Two servo valves (ISO 10372, size 04) must work in parallel on one hydraulic cylinder, as close to its chambers as possible, and this part connects them. It lies on two steel heads, 85 mm wide and 90 mm apart. From the middle of that face, with x along the cylinder, 14 mm oil tubes rise 17.5 mm at (72, −15) and (−72, 15), drains open at x ±144, and M8 threads wait at x ±154, y ±18. It also takes two M18 relief cartridges, which reach 40 mm deep with a 13 mm nose and join the two chamber lines, two M18 pressure sensors, M22 pressure and return hoses and M14 drains. Left-hand and right-hand legs need their hoses on opposite flanks, yet only one version is wanted, 60 a year. Peaks reach 250 bar, the leg shakes at up to 60 Hz, and the part warms more than the heads do.

The block is shaken with the leg, so I want it light: 7075-T6, milled and drilled, then painted. It is 330 × 85 mm and 92 mm high over the middle 220 mm. The ends are only 22 mm thick, where four M8 screws hold it.

Four long galleries do the work: pressure, return and one for each chamber. The valves' ports lean 9° to reach them. Between pressure and return 7.5 mm of metal remains. The relief cartridges enter from the flanks and join the two chamber galleries.

Pressure, return and drain open on both flanks. Unused ports are plugged, so one version fits either leg. The two drains do not meet inside the block: a hose outside must join them, and neither end may be plugged on both flanks, or oil at chamber pressure builds up behind that head's rod seal.

Aluminium grows more than steel, and more so when it is warmer. The block therefore bears only on a 40 mm pad at each end and is relieved by 0.5 mm between. The oil tubes enter 14 mm seats with radial seals, which stay tight when the block moves slightly.

The model, in CadQuery:

```python
"""Valve block."""

import math
import cadquery as cq

LEAD_IN, SEAL_LEAD_IN = 0.5, 1
HEAD_W = 85
PORT_RING = (11, 2)
PORT_RING_DEPTH = 1.5
VB_L, VB_WING_T, VB_PAD_L, VB_T = 330, 22, 220, 92
VB_SCREW, CHAMBER_PORT, DRAIN_Z, DRAIN_D = (18, 154), (15, 72), 144, 4
VB_BRIDGE, VB_GAP = 250, 0.5
TUBE_L = 26
TUBE_IN_HEAD = 8.5
TUBE_FLOAT = 0.5
TUBE_D = PORT_RING[0] + 2 * PORT_RING_DEPTH
HOSE_PORT, FEED_GALLERY_X, WORK_GALLERY = (37, 88), 12, (22, 60)
RELIEF_X, RELIEF_ROOM, RELIEF_NOSE, RELIEF_WAY = 14, 27, (13, 42), 10  # cavity of a relief cartridge, from one work gallery to the other
VALVE_PITCH, PORT_LEAN = 88, 9
VALVE_BOLTS, VALVE_CIRCLE, VALVE_PORT, VALVE_PIN = (44.4, 65), 22.2, 8, (9.9, -12.7)  # ISO 10372-04-04-0-92, with P toward -y
COARSE = {4: 0.7, 5: 0.8, 6: 1, 8: 1.25, 10: 1.5, 12: 1.75, 20: 2.5}
PORTS = {14: (1.5, 12), 18: (1.5, 12), 22: (1.5, 14), 27: (2, 16), 33: (2, 16)}  # ISO 9974: pitch, length of the stud
CLEAR = {4: 4.5, 6: 6.6, 8: 9, 10: 11, 12: 13.5}
X, Y, Z = cq.Vector(1, 0, 0), cq.Vector(0, 1, 0), cq.Vector(0, 0, 1)
ON = (True, True, False)
BOTH = (1, -1)


def sin(degrees):
    return math.sin(math.radians(degrees))


def cos(degrees):
    return math.cos(math.radians(degrees))


def tan(degrees):
    return math.tan(math.radians(degrees))


def turned(points, at, way):
    """A closed outline of (radius, z), revolved about z, with z laid along way."""
    shape = cq.Workplane("XZ").polyline(points).close().revolve(360, (0, 0, 0), (0, 1, 0))
    return shape.val().moved(cq.Plane(at, None, way).location)


def plain(at, way, d, depth, kind="drilled", thread=0, thread_depth=0):
    """A hole: its mouth, the way in, its diameter and full depth; a thread is drawn at its major diameter."""
    mouth = [(thread / 2, -1), (thread / 2, thread_depth), (d / 2, thread_depth)] if thread else [(d / 2, -1)]
    tip = 0 if kind == "flat" else d / 2 / tan(59)
    return turned([(0, -1), *mouth, (d / 2, depth), (0, depth + tip)], at, way)


def tapped(at, way, size, screw_in, pitch=None, depth=None, kind="drilled"):
    """A tapped hole for a screw that goes screw_in deep."""
    pitch = pitch or COARSE[size]
    thread_depth = math.ceil(screw_in + 1.5 * pitch)
    return plain(at, way, round(size - pitch + 0.01, 1), depth or thread_depth + math.ceil(2 * pitch), kind, size, thread_depth)


def port(at, way, size, depth=None, kind="drilled"):
    pitch, stud = PORTS[size]
    return tapped(at, way, size, stud, pitch, depth, kind)


def corners_of(width, height):
    return [(sx * width / 2, sy * height / 2) for sx in BOTH for sy in BOTH]


def seat_bore(at, out, d, depth, lead_in=LEAD_IN):
    """A bored seat, with a lead-in, in a face that looks out."""
    r = d / 2
    return turned([(0, 1), (r + lead_in + 1, 1), (r, -lead_in), (r, -depth), (0, -depth)], at, out)


# Each port and gallery is given by its mouth and the way in.


def hose_port(end, s):
    """Return at +x, pressure at -x; both open on both flanks."""
    return (end * HOSE_PORT[1], s * HEAD_W / 2, HOSE_PORT[0]), Y * -s


def drain_port(end, s):
    return (end * DRAIN_Z, s * HEAD_W / 2, VB_WING_T / 2), Y * -s


def feed_gallery(end):
    return (end * VB_PAD_L / 2, end * FEED_GALLERY_X, HOSE_PORT[0]), X * -end


def work_gallery(end):
    return (end * VB_PAD_L / 2, -end * WORK_GALLERY[0], WORK_GALLERY[1]), X * -end


def relief_port(end):
    """Its cartridge takes oil at the nose from the far work gallery, and lets it out at the side into the near one."""
    return (end * RELIEF_X, end * HEAD_W / 2, WORK_GALLERY[1]), Y * -end


CHAMBER_SPOTS = [(end * CHAMBER_PORT[1], -end * CHAMBER_PORT[0]) for end in BOTH]
DRAIN_SPOTS = [(end * DRAIN_Z, 0) for end in BOTH]
TUBE_IN_BLOCK = TUBE_L + TUBE_FLOAT - TUBE_IN_HEAD
VB_SCREW_SPOTS = corners_of(2 * VB_SCREW[1], 2 * VB_SCREW[0])
VALVES = [cq.Plane((end * VALVE_PITCH / 2, 0, VB_T), (0, -1, 0), (0, 0, 1)) for end in BOTH]


def valve_block_holes():
    """Four galleries join the two valves in parallel: pressure, return, and one to each end of the cylinder."""
    holes = [plain((*at, 0), Z, PORT_RING[0] + 2 * PORT_RING[1], PORT_RING_DEPTH, "flat") for at in DRAIN_SPOTS]
    holes += [plain((*at, 0), Z, DRAIN_D, VB_WING_T / 2) for at in DRAIN_SPOTS]
    holes += [plain((*at, 0), Z, VALVE_PORT, WORK_GALLERY[1]) for at in CHAMBER_SPOTS]
    holes += [plain((*at, 0), Z, CLEAR[8], VB_WING_T + 1) for at in VB_SCREW_SPOTS]
    holes += [tapped(valve.toWorldCoords((x, y, 0)), Z * -1, 8, 13) for valve in VALVES for x, y in corners_of(*VALVE_BOLTS)]
    holes += [plain(valve.toWorldCoords((*VALVE_PIN, 0)), Z * -1, 3.5, 3) for valve in VALVES]  # the valve's pin keeps it from going on reversed
    for end in BOTH:
        holes.append(port(*feed_gallery(end), 18, round((VB_PAD_L + VALVE_PITCH - VALVE_CIRCLE) / 2) + 3))
        holes.append(port(*work_gallery(end), 18, (VB_PAD_L + VALVE_PITCH) / 2 + 3))
        cavity = relief_port(end)
        holes.append(port(*cavity, 18, RELIEF_ROOM))
        holes.append(plain(*cavity, *RELIEF_NOSE, "reamed"))
        holes.append(plain(*cavity, RELIEF_WAY, HEAD_W // 2 + WORK_GALLERY[0] - 2))
        for s in BOTH:
            holes += [port(*hose_port(end, s), 22, kind="flat"), plain(*hose_port(end, s), 14, HEAD_W / 2 + 1)]
            holes += [port(*drain_port(end, s), 14), plain(*drain_port(end, s), DRAIN_D + 2, HEAD_W / 2 + 1)]
            lean = cq.Vector(0, s * sin(PORT_LEAN), -cos(PORT_LEAN))
            holes.append(plain(((end * VALVE_PITCH + s * VALVE_CIRCLE) / 2, 0, VB_T), lean, VALVE_PORT, VB_T - HOSE_PORT[0]))
            holes.append(plain((end * VALVE_PITCH / 2, s * VALVE_CIRCLE / 2, VB_T), lean, VALVE_PORT, VB_T - WORK_GALLERY[1] + 2))
    return holes


block = (
    cq.Workplane("XY")
    .box(VB_L, HEAD_W, VB_WING_T, centered=ON)
    .union(cq.Workplane("XY").box(VB_PAD_L, HEAD_W, VB_T, centered=ON))
    .cut(cq.Workplane("XY").box(VB_BRIDGE, HEAD_W, VB_GAP, centered=ON))
)
for at in CHAMBER_SPOTS:
    block = block.cut(cq.Workplane(obj=seat_bore((*at, VB_GAP), Z * -1, TUBE_D, TUBE_IN_BLOCK - VB_GAP, SEAL_LEAD_IN)))

result = cq.Workplane(obj=block.val().cut(*valve_block_holes()).clean())
```
